This is the top of a welded breaker box; an excavator's adapter bolts onto it. Datum: tool axis, x forward, y sideways.
- Adapter: flat, covering x -330 to 520 and y ±380. Twelve M36 bolts, cut for 50 to 52 mm of grip, at x -290, -100, 290 and 480 with y ±340, and at x -290 and 480 with y ±150.
- Welded below it: side plates with inner faces at y ±267, a back wall with its inner face at x -217, and a head plate with its inner face at x 407.
- A percussion unit is lowered through it: a block of x ±185 and y ±235, with a 240 mm wide accumulator reaching forward to x 383, screw plugs reaching back to x -190 and a relief valve reaching sideways to y -249.
- Load: it carries the breaker's weight, up to 40 kN, and 40 kN sideways at a point 3.2 m below. The 200 kN feed passes through the middle, not through this part.
- Outdoors. 150 a year.

The part has to join the adapter to four walls and still let the unit through. I use S355 plate, 50.8 mm thick, which is a stock size within the bolts' grip. It is flame cut to the adapter's outline, 850 x 760 mm.

The opening runs from x -207 to 395 and is 520 mm wide. That leaves 22 mm behind the unit's block and 25 mm at each side. The plugs and the relief valve take some of this: 17 mm remains behind, and 11 mm on the valve's side. Towards the front it narrows to 300 mm, because only the accumulator passes there. The plate still reaches 7 to 12 mm inside the walls, so they bear on it over their full thickness. The corners have a 60 mm radius, which spreads the stress when the tool is prised sideways.

The bolt holes are 39 mm, for 3 mm of play on M36. They are drilled, since a flame-cut hole is too rough and tapered to seat a bolt well. The plate is painted after welding.

CAD program (FreeCAD, mm):

```python
"""Flange."""

import FreeCAD as App
import Part
from FreeCAD import Vector

FLANGE_T, FLANGE_W, FLANGE_BACK, FLANGE_FRONT, FLANGE_HOLE = 50.8, 760, -330, 520, 39  # takes a carrier adapter with 12 x M36
HOLE_BACK, HOLE_FRONT, HOLE_SIDE, HOLE_STEP = -290, 480, 340, 190
OPENING = [(-207, 260), (290, 260), (395, 150)]

FLANGE_HOLES = [(x, s * y) for s in (-1, 1) for x, y in
                [(x, HOLE_SIDE) for x in (HOLE_BACK, HOLE_BACK + HOLE_STEP, HOLE_FRONT - HOLE_STEP, HOLE_FRONT)] +
                [(x, HOLE_SIDE - HOLE_STEP) for x in (HOLE_BACK, HOLE_FRONT)]]

points = [Vector(x, y, 0) for x, y in [(x, -y) for x, y in OPENING] + OPENING[::-1]]
opening = Part.Face(Part.makePolygon(points + points[:1])).extrude(Vector(0, 0, FLANGE_T))
opening = opening.makeFillet(60, [e for e in opening.Edges if e.BoundBox.ZLength > FLANGE_T / 2])

plate = Part.makeBox(FLANGE_FRONT - FLANGE_BACK, FLANGE_W, FLANGE_T, Vector(FLANGE_BACK, -FLANGE_W / 2, 0))
holes = [Part.makeCylinder(FLANGE_HOLE / 2, FLANGE_T, Vector(x, y, 0)) for x, y in FLANGE_HOLES]

result = plate.cut([opening] + holes)
Part.show(result)
```
